Please close the front of a starter's clutch gear for good. Positions run forward from the end of the gear's spigot.

The spigot is 46.08 mm in diameter and 2.4 mm long. At its foot is a groove, 0.5 mm wide and 45.5 mm in diameter, and behind that a hard shoulder, solid out to 47.5 mm. The gear's tooth tips start there at 52.6 mm. A loose washer, 41 x 1 mm, lies flush in the spigot's end and must stay in, with the grease. A hub of 23.95 mm turns in the middle.

A fixed bearing ring stands 1.9 mm in front, and the gear can float 0.2 mm toward it. In service the cover takes only light end pushes from the clutch, with vibration. The gear is already hardened when the cover goes on. We build 100,000 a year.

The hardened gear can't be deformed, so the cover has to be the soft partner. It is C10C, cold formed as a cup and turned. Pressed home, its edge meets the gear's solid shoulder and is upset into the groove, as a lip 0.5 mm wide and 45.5 mm inside. That lip holds it on. The program shows the cover as fitted. Before pressing, its bore is plain, and the lip's metal stands on the edge as a ridge about 0.2 mm high, from the bore out to 47.5 mm.

The 46 mm bore is 0.08 mm tight on the spigot and centres the cover meanwhile. The hoop stress is about 210,000 x 0.08 / 46 = 365 MPa, below the 500 MPa or so of the cold-formed steel.

The front wall is 1.1 mm thick and lies 0.1 mm off the spigot's end, so the washer stays loose. That leaves 0.7 mm to the bearing, and 0.5 mm when the gear floats forward. The 24.4 mm hole clears the hub. The rim is 52.6 mm across, flush with the start of the teeth.

The part in CadQuery (millimetres):

```python
"""Clutch cover, as it sits pressed on the gear.

z runs back toward the gear from the cover's front face, which is 1.2 mm in front of the spigot's end.
"""

import cadquery as cq

EDGE = 0.3
CLEARANCE = 0.4
RIM_D = 52.6
RIM_W = 3.6
COVER_T = 1.1
SPIGOT_D = 46
BEAD_D, BEAD_W = 45.5, 0.5  # a lip of the cover, which the gear's shoulder upsets into the spigot's groove
HUB_D = 24

bore = HUB_D + CLEARANCE
cover = (
    cq.Workplane("XZ")
    .polyline([
        (bore / 2, 0),
        (RIM_D / 2 - EDGE, 0),
        (RIM_D / 2, EDGE),
        (RIM_D / 2, RIM_W),
        (BEAD_D / 2, RIM_W),
        (BEAD_D / 2, RIM_W - BEAD_W),
        (SPIGOT_D / 2, RIM_W - BEAD_W),
        (SPIGOT_D / 2, COVER_T),
        (bore / 2, COVER_T),
    ])
    .close()
    .revolve(360, (0, 0, 0), (0, 1, 0))
)

result = cover
```
